Guests and waiters look at this piece more than at any other: it frames the touchscreen on a delivery robot. Lengths are from the robot's centre line, z from the floor, front −y.

The screen's centre is at (0, −122, 1,137), and it faces 10° upwards for people standing. Its cover glass is 182 × 110 × 1.5. The display behind it is 165 × 100 × 3.5, with a connector block 7 deep on its back, and both go in from the front.

The robot's bridge behind has a flat face at y −96, with 4.5 holes at (±100, 1,112) and (±104, 1,165) for screws from inside. Its top edge is rounded by 16. Below z 1,084 its underside curves away to the rear, and no gap should show there.

Fingers press the glass all day, and it is wiped with damp cloths. Make 1,200 a year.

Between an upright bridge and a screen that leans back, the fascia is a hollow pod: wide and shield-shaped at the bridge, narrowing to a frame about 216 × 116 mm round the glass. Moulding in PC-ABS gives this double curve and, from a polished cavity, a gloss face without painting.

The glass lies in a recess 1 mm deep with 0.2 mm of play on each side, bonded to the ledge round the opening. It stands 0.5 mm proud, so a cloth passes over its edge. The opening is 166 × 100.5 mm and runs straight back, so the display and its connector enter from the front.

Four screw bosses run from the bridge's face into the pod's wall. The screws come from inside the bridge and stay hidden. The rear edge follows the bridge's own surface, round the top edge and along the curved underside, so that the joint closes all round. For this the wall runs back to about y −87 at the underside. If it stopped at y −91, it would leave an open slit there, about 4 mm from front to back at the outer face, and a groove of over 1 mm at the top edge.

CAD program (FreeCAD, mm):

```python
"""Screen fascia."""

import math

import FreeCAD as App
import Part
from FreeCAD import Vector

SIDES = (1, -1)
RIGHT = Vector(1, 0, 0)
FRONT = Vector(0, -1, 0)


def mirrored(points):
    return [(s * x, y) for s in SIDES for x, y in points]


WALL, SEAM, DRAFT = 3, 0.6, 0.7
BOSS_D = 7.6
PILOT_D = 3.1
BASE_R = 243
WAIST_Z = 300
FLARE_R = 229.5
FLARE_Z = 600
TOP_R = 222
COVER_TOP_Z = 1170
EDGE_X, LINER_X, LINER_FLAT = 200, 180, 54
BRIDGE_Z = 1003
BRIDGE_TOP_Z, BRIDGE_Y, BRIDGE_SPLIT_Y, BRIDGE_EDGE_R, ARCH_R = 1201, 96, 36, 16, 55
SHOULDER_XS = (128, 187)
SCREEN_AT = (0, -122, 1137)
SCREEN_TILT = 10
GLASS = (182, 110, 1.5)
SCREEN_BODY = (165, 100, 3.5)  # the standard 7-inch 1024 x 600 panel
FASCIA_SCREWS = mirrored([(100, 1112), (104, 1165)])


def upright(point, tilt=0):
    """A plane at point that faces the front, tilted up by tilt; its x runs to the right."""
    return App.Placement(Vector(*point), App.Rotation(RIGHT, 90 - tilt))


def outline(points, radii, inset=0, z=0):
    """A closed wire at height z round the counterclockwise points, moved in by inset, then rounded by radii."""
    corners = [Vector(x, y, z) for x, y in points]
    bends = []
    for i, (p, r) in enumerate(zip(corners, radii)):
        back = (corners[i - 1] - p).normalize()
        ahead = (corners[(i + 1) % len(corners)] - p).normalize()
        half = back.getAngle(ahead) / 2
        bisector = (back + ahead).normalize() * (1 / math.sin(half))
        side = 1 if ahead.cross(back).z > 0 else -1
        p = p + bisector * (side * inset)
        if r:
            reach = r / math.tan(half)
            bends.append((p + back * reach, p + bisector * (r * (1 - math.sin(half))), p + ahead * reach))
        else:
            bends.append((p,))
    edges = []
    for i, bend in enumerate(bends):
        if len(bend) > 1:
            edges.append(Part.Arc(*bend).toShape())
        edges.append(Part.LineSegment(bend[-1], bends[(i + 1) % len(bends)][0]).toShape())
    return Part.Wire(edges)


def rectangle(width, height):
    x, y = width / 2, height / 2
    return [(x, -y), (x, y), (-x, y), (-x, -y)]


def peg(point, way, d, length, draft=DRAFT):
    """A drafted round pin, boss or hole: d across at point, growing along way."""
    return Part.makeCone(d / 2, d / 2 + length * math.tan(math.radians(draft)), length, Vector(*point), way)


def boss(point, way, length, d=BOSS_D, pilot=PILOT_D):
    """A screw boss, cored all the way to the wall."""
    return peg(point, way, d, length).cut(peg(point, way, pilot, length, -0.55))


LEAN = (FLARE_R - TOP_R) / (COVER_TOP_Z - FLARE_Z)


def hull_radius(z):
    flare = BASE_R - FLARE_R - LEAN * (FLARE_Z - WAIST_Z)
    return FLARE_R - LEAN * (z - FLARE_Z) + flare * (max(FLARE_Z - z, 0) / (FLARE_Z - WAIST_Z)) ** 2


SCREEN_PLANE = upright(SCREEN_AT, SCREEN_TILT)


def arch():
    """The opening under the front of the bridge: a section with a flat crown and a curved flank, carried across."""
    run = math.sqrt((hull_radius(BRIDGE_Z) - WALL - SEAM) ** 2 - EDGE_X ** 2) - LINER_FLAT
    radius = (run ** 2 + (EDGE_X - LINER_X) ** 2) / (2 * (EDGE_X - LINER_X))
    corner_x, crown = LINER_X - ARCH_R, BRIDGE_Z + ARCH_R
    floor = BRIDGE_Z - 10
    slope = math.radians(DRAFT)
    start = Vector(corner_x, BRIDGE_SPLIT_Y, crown)
    knee = Vector(corner_x, -LINER_FLAT, crown + (LINER_FLAT + BRIDGE_SPLIT_Y) * math.tan(slope))

    def flare(degrees):
        angle = slope + math.radians(degrees)
        return knee + Vector(0, math.sin(slope) - math.sin(angle), math.cos(slope) - math.cos(angle)) * radius

    end = slope + math.radians(70)
    tip = flare(70) + Vector(0, -math.cos(end), math.sin(end)) * 15
    section = Part.Wire([
        Part.LineSegment(start, knee).toShape(),
        Part.Arc(knee, flare(35), flare(70)).toShape(),
        Part.LineSegment(flare(70), tip).toShape(),
        Part.LineSegment(tip, Vector(corner_x, tip.y, floor)).toShape(),
        Part.LineSegment(Vector(corner_x, tip.y, floor), Vector(corner_x, BRIDGE_SPLIT_Y, floor)).toShape(),
        Part.LineSegment(Vector(corner_x, BRIDGE_SPLIT_Y, floor), start).toShape(),
    ])
    return Part.Face(section).extrude(Vector(-2 * corner_x, 0, 0))


def bridge_body():
    """The bridge in front of its seam, drawn longer than it is at both ends."""
    top, low = BRIDGE_TOP_Z, COVER_TOP_Z + 1
    half = [(SHOULDER_XS[0], top), (SHOULDER_XS[1], low), (EDGE_X + 30, low), (EDGE_X + 30, BRIDGE_Z - 5)]
    points = half[::-1] + [(-x, z) for x, z in half]
    length = BRIDGE_SPLIT_Y + BRIDGE_Y
    rows = []
    for z in (0, length):
        inset = z * math.tan(math.radians(DRAFT))
        radii = [0, 0, 30 + inset, 60 - inset]
        rows.append(outline(points, radii + radii[::-1], inset, z))
    body = Part.makeLoft(rows, True, True)
    body.Placement = upright((0, BRIDGE_SPLIT_Y, 0))
    edges = [e for e in body.Edges if e.CenterOfMass.y < 0.1 - BRIDGE_Y and e.CenterOfMass.z > low - 5]
    return body.makeFillet(BRIDGE_EDGE_R, edges).cut(arch())


def fascia_body(inset):
    """The gloss pod round the screen: a wide shield at the bridge that narrows to the tilted glass."""
    root = upright((0, 20 - BRIDGE_Y, SCREEN_AT[2]))
    waist = upright((0, -BRIDGE_Y - 10, SCREEN_AT[2]), SCREEN_TILT * 0.7)
    rows = [(root, [(110, -66), (178, 30), (126, 61)], 22), (waist, [(104, -61), (152, 10), (118, 59)], 18), (SCREEN_PLANE, [(95, -58), (108, 4), (96, 58)], 8)]
    wires = []
    for plane, half, radius in rows:
        points = half + [(-x, z) for x, z in half[::-1]]
        wire = outline(points, [radius - inset / 2] * len(points), 0.75 * inset, -inset)
        wire.Placement = plane
        wires.append(wire)
    return Part.makeLoft(wires, True, False, False, 8)


def fascia_seat():
    """The front of the bridge, and all that lies over 12 behind its face, where the pod's wall has met the bridge all round."""
    behind = Part.makeBox(2 * BASE_R, 2 * BRIDGE_Y, 260, Vector(-BASE_R, 12 - BRIDGE_Y, BRIDGE_Z))
    return bridge_body().fuse(behind)


def glass_recess():
    points = rectangle(GLASS[0] + 0.4, GLASS[1] + 0.4)
    grow = 2 * math.tan(math.radians(SCREEN_TILT + 2))
    recess = Part.makeLoft([outline(points, [4] * 4, 0, -1), outline(points, [4 + grow] * 4, -grow, 1)], True, True)
    recess.Placement = SCREEN_PLANE
    return recess


room = fascia_body(WALL)
for x, z in FASCIA_SCREWS:
    room = room.cut(boss((x, -BRIDGE_Y + 1, z), FRONT, 36))

window = outline(rectangle(SCREEN_BODY[0] + 1, SCREEN_BODY[1] + 0.5), [1] * 4)
window.Placement = upright((0, -BRIDGE_Y, SCREEN_AT[2] - 0.5))

fascia = fascia_body(0).cut(room)
fascia = fascia.cut(fascia_seat())
fascia = fascia.cut(glass_recess())
fascia = fascia.cut(Part.Face(window).extrude(FRONT * 50))

result = fascia
Part.show(result)
```
